Between a robot finger's spread joint and its knuckle, this part turns the axis by 90°. Origin on the spread axis, which is z; y runs up the finger.
- Below, the spread joint's fork ends at y 13.8: screw holes at x ±7.9, z ±7.9, a 4 mm pilot hole at z -1, and a cable opening 5.8 mm wide from z -10.3 to -5.4.
- The knuckle's servo lies along z, its base face at z -7.3, centred on y 26.5. M1.6 threads at x ±7.9, y 18.6 and 34.4; a 3.94 mm pilot at x -1; cable socket at x -7.1. Its body starts at y 16.9.
- A clip for a second lead is screwed on behind, at x 1.5, y 34.5. Its seat must be at z -16 to clear the palm's back.
- Bending: 3.5 N m for seconds.
- 450 needed a year.

The two faces stand at right angles, so the part is an L, milled from 7075. The foot is 3 mm thick. It ends 0.1 mm under the servo's body, which keeps the knuckle as low as it can be.

The upright is 5.7 mm thick because the cable runs inside it, in a channel 4.7 mm deep with 1 mm of skin left. The channel leads from a 4 mm hole in the foot to the servo's socket. The upright is weakest at the lower servo screws, where 22 - 2 × 3.2 - 4.2 = 11.4 mm of full depth remains: 3,500/(11.4 × 5.7²/6) = 57 MPa. The foot, if it takes the whole moment at its screws, sees 3,500/((22 - 3.2) × 3²/6) = 124 MPa. Both are low for 7075. The harder alloy earns its place in the short M1.6 threads of the foot.

The servo's screws come from behind in counterbores, with 2.4 mm under the heads. A 4.4 mm boss, 3 mm high, brings the clip's seat out to z -16 and gives its thread depth.

The model, in FreeCAD:

```python
"""Knuckle bracket."""

from math import radians, tan

import FreeCAD as App
import Part
from FreeCAD import Vector

LINK = 38.8
KNUCKLE_UP, KNUCKLE_FORWARD = 26.5, 17.7
HALF, REACH, SIDE = 9.6, 25, 11
BOLT, GRIP = 7.9, 2.4
PILOT_D, PILOT_H, PILOT_Z = 4, 0.8, -1
FIT = 0.03
LEAD_IN = 0.3
WINDOW_LOW = -8.8
WINDOW_HIGH = -5.4
REAM_ROOM = 0.55
FORK = LINK - REACH
FORK_BEVEL = 1
NOTCH_D = 3.4
UPRIGHT_T = 5.7
CLIP_THREAD = 3
CLIP_BOSS_D, CLIP_BOSS_H, CLIP_BOSS_AT = 4.4, 3, (1.5, 34.5)  # the clip's boss; it lifts the second lead clear of the palm's back
PITCH = {1.6: 0.35, 2: 0.4, 2.5: 0.45, 3: 0.5}
CLEAR = {1.6: 1.8, 2: 2.2, 2.5: 2.7, 3: 3.4}
Y, Z = Vector(0, 1, 0), Vector(0, 0, 1)
CORNERS = [(a * BOLT, b * BOLT) for b in (1, -1) for a in (1, -1)]


def slot(a, b, width, z0, z1):
    a, b = Vector(a[0], a[1], z0), Vector(b[0], b[1], z0)
    along = (b - a).normalize()
    end = along * (width / 2)
    side = Vector(-along.y, along.x, 0) * (width / 2)
    wire = Part.Wire([
        Part.LineSegment(a + side, b + side).toShape(),
        Part.Arc(b + side, b + end, b - side).toShape(),
        Part.LineSegment(b - side, a - side).toShape(),
        Part.Arc(a - side, a - end, a + side).toShape(),
    ])
    return Part.Face(wire).extrude(Vector(0, 0, z1 - z0))


def track(width, z0, z1, *points):
    slots = [slot(a, b, width, z0, z1) for a, b in zip(points, points[1:])]
    if len(slots) == 1:
        return slots[0]
    return slots[0].multiFuse(slots[1:]).removeSplitter()


def boss(point, direction, d, length):
    return Part.makeCylinder(d / 2, length, point, direction)


def bore(point, direction, d, depth, lead_in=0):
    tools = [boss(point, direction, d, depth)]
    if lead_in:
        tools.append(Part.makeCone(d / 2 + lead_in, d / 2 - lead_in, 2 * lead_in, point, direction))
    return tools


def reamed(point, direction, d, depth, lead_in=0):
    """A blind seat, drilled a little deeper for the reamer."""
    return bore(point, direction, d, depth, lead_in) + bore(point, direction, d - 0.2, depth + REAM_ROOM)


def tapped(point, direction, size, depth, run_out=3):
    """A blind thread, its core drilled run_out pitches deeper."""
    core, drilled = size - PITCH[size], depth + run_out * PITCH[size]
    tip = Part.makeCone(core / 2, 0, core / 2 * tan(radians(20)), point + direction * drilled, direction)
    return bore(point, direction, size, depth) + bore(point, direction, core, drilled) + [tip]


def module_seat(x, y, z, reach):
    """Where a module's base is screwed on: four counterbores and the pilot's recess."""
    tools = reamed(Vector(x + PILOT_Z, y, z), -Z, PILOT_D, PILOT_H + 0.2, LEAD_IN)
    for dx, dy in CORNERS:
        tools += bore(Vector(x + dx, y + dy, z), -Z, CLEAR[1.6], GRIP)
        tools += bore(Vector(x + dx, y + dy, z - GRIP), -Z, NOTCH_D - 0.2, reach)
    return tools


KNUCKLE_CLIP_AT = Vector(*CLIP_BOSS_AT, KNUCKLE_FORWARD - REACH - UPRIGHT_T - CLIP_BOSS_H)
PLUG_Z = (WINDOW_LOW + WINDOW_HIGH) / 2

base, under, top = KNUCKLE_FORWARD - REACH, KNUCKLE_UP - HALF - 0.1, KNUCKLE_UP + HALF + 0.8
low, c = base - UPRIGHT_T, FORK_BEVEL
outline = [
    (-SIDE + c, low), (SIDE - c, low), (SIDE, low + c), (SIDE, SIDE - c),
    (SIDE - c, SIDE), (-SIDE + c, SIDE), (-SIDE, SIDE - c), (-SIDE, low + c),
]
profile = Part.makePolygon([Vector(x, FORK, z) for x, z in outline + outline[:1]])
part = Part.Face(profile).extrude(Vector(0, top - FORK, 0))
# open towards the front and the top
part = part.cut(Part.makeBox(2 * SIDE + 2, top - under + 1, REACH - base, Vector(-SIDE - 1, under, base)))
part = part.fuse(boss(Vector(0, FORK, PILOT_Z), -Y, PILOT_D - 2 * FIT, PILOT_H))
part = part.fuse(boss(KNUCKLE_CLIP_AT, Z, CLIP_BOSS_D, CLIP_BOSS_H)).removeSplitter()

cuts = []
for x in (-BOLT, BOLT):
    cuts += bore(Vector(x, FORK, BOLT), Y, 1.6, under - FORK)
    cuts += tapped(Vector(x, FORK, -BOLT), Y, 1.6, 3.2)
cuts += module_seat(0, KNUCKLE_UP, base, UPRIGHT_T)
floor = base - UPRIGHT_T + 1  # cable way
cuts.append(track(4.2, floor, base, (0, under + 2.2), (-1, 21), (PLUG_Z, KNUCKLE_UP - 1)))
cuts.append(track(4.4, floor, base, (PLUG_Z, KNUCKLE_UP - 1.5), (PLUG_Z, KNUCKLE_UP + 1.5)))
cuts += bore(Vector(0, FORK, floor + 2.1), Y, 4, 5)
cuts += tapped(KNUCKLE_CLIP_AT, Z, 1.6, CLIP_THREAD)
for tool in cuts:
    part = part.cut(tool)

result = part.removeSplitter()
Part.show(result)
```
